A gas fitting's threaded shank passes through a panel, and this nut clamps the panel against the fitting's fixed hexagon. Distances run from that hexagon's face.

1. Shank: 7/16-20 UNF, class 2A. The thread is at full depth from 3.9 to 24.8 mm. Below 3 mm there is a plain 9.3 mm neck.
2. Panel: 1.5 to 10.2 mm thick, with an 11.5 mm hole.
3. Another nut, screwed on from the shank's far end, comes as close as 19.3 mm.
4. It is tightened to about 15 N m with an open spanner, 5/8 inch like the fixed hexagon, and must stay tight under pump vibration.
5. It must fit within a 20 mm circle.
6. Fitters put it on in poor light, so it must not be possible to fit it the wrong way round.
7. Indoor air, next to stainless steel. 10,000 a year.

The thin panel decides the thickness. At 1.5 mm the nut sits partly over the shank's plain neck, and its 0.9 mm countersinks carry no full thread. At 5.4 mm thick it still engages from 3.9 to 6.0 mm, about 1.6 turns. A 4 mm nut would have only half a turn. On a 10.2 mm panel it ends at 15.6 mm, well short of the other nut.

At 15 N m and a friction factor of 0.2 the pull is 6.8 kN. On 34 mm² of thread that is 200 MPa of shear, against 260 at yield: a slim margin, to be tested.

I make it from 5/8 inch cold-drawn 316L hexagon bar: faced, drilled and tapped in one chucking so that thread and face are square, then parted off and faced on the second side. Both sides get the same chamfer and countersink, so either may face the panel. It is tumbled and passivated.

CAD program (OpenSCAD, mm):

```openscad
// Lock nut. Both faces are alike; it stands on z = 0.

$fn = 96;
eps = 0.01;

THREAD_D = 11.11;  // 7/16-20 UNF to ASME B1.1, right hand
COUNTERSINK_D = 11.6;
COUNTERSINK_ANGLE = 90;
CORNER_R = 0.5;  // corners of the drawn hexagon bar
HEX_AF = 15.88;  // 5/8 inch spanner, the fixed hexagon's too
HEX_FACE_D = 15.6;
HEX_BEVEL = 15;
LOCK_T = 5.4;

// Height of a cone between two diameters, at an angle to the face.
function rise(d0, d1, angle) = abs(d1 - d0) / 2 * tan(angle);

HEX_D = HEX_AF / cos(30);
HEX_CHAMFER = rise(HEX_FACE_D, HEX_D, HEX_BEVEL);
COUNTERSINK_DEPTH = rise(THREAD_D, COUNTERSINK_D, 90 - COUNTERSINK_ANGLE / 2);

// Sketch points of a turned piece, from [diameter, height] corners.
function half_section(corners) = [for (c = corners) [c[0] / 2, c[1]]];

module turned_blank() {
    rotate_extrude()
        polygon(half_section([
            [0, 0], [HEX_FACE_D, 0], [HEX_D, HEX_CHAMFER],
            [HEX_D, LOCK_T - HEX_CHAMFER], [HEX_FACE_D, LOCK_T], [0, LOCK_T]]));
}

// Spanner flats
module hexagon_bar() {
    translate([0, 0, -eps])
        linear_extrude(LOCK_T + 2 * eps)
            offset(r = CORNER_R)
                offset(delta = -CORNER_R)
                    circle(d = HEX_D, $fn = 6);
}

// Thread, countersunk from both sides
module thread_hole() {
    mouth_d = COUNTERSINK_D + 2 * eps * tan(COUNTERSINK_ANGLE / 2);
    rotate_extrude()
        polygon(half_section([
            [0, -eps], [mouth_d, -eps], [THREAD_D, COUNTERSINK_DEPTH],
            [THREAD_D, LOCK_T - COUNTERSINK_DEPTH],
            [mouth_d, LOCK_T + eps], [0, LOCK_T + eps]]));
}

difference() {
    intersection() {
        turned_blank();
        hexagon_bar();
    }
    thread_hole();
}
```
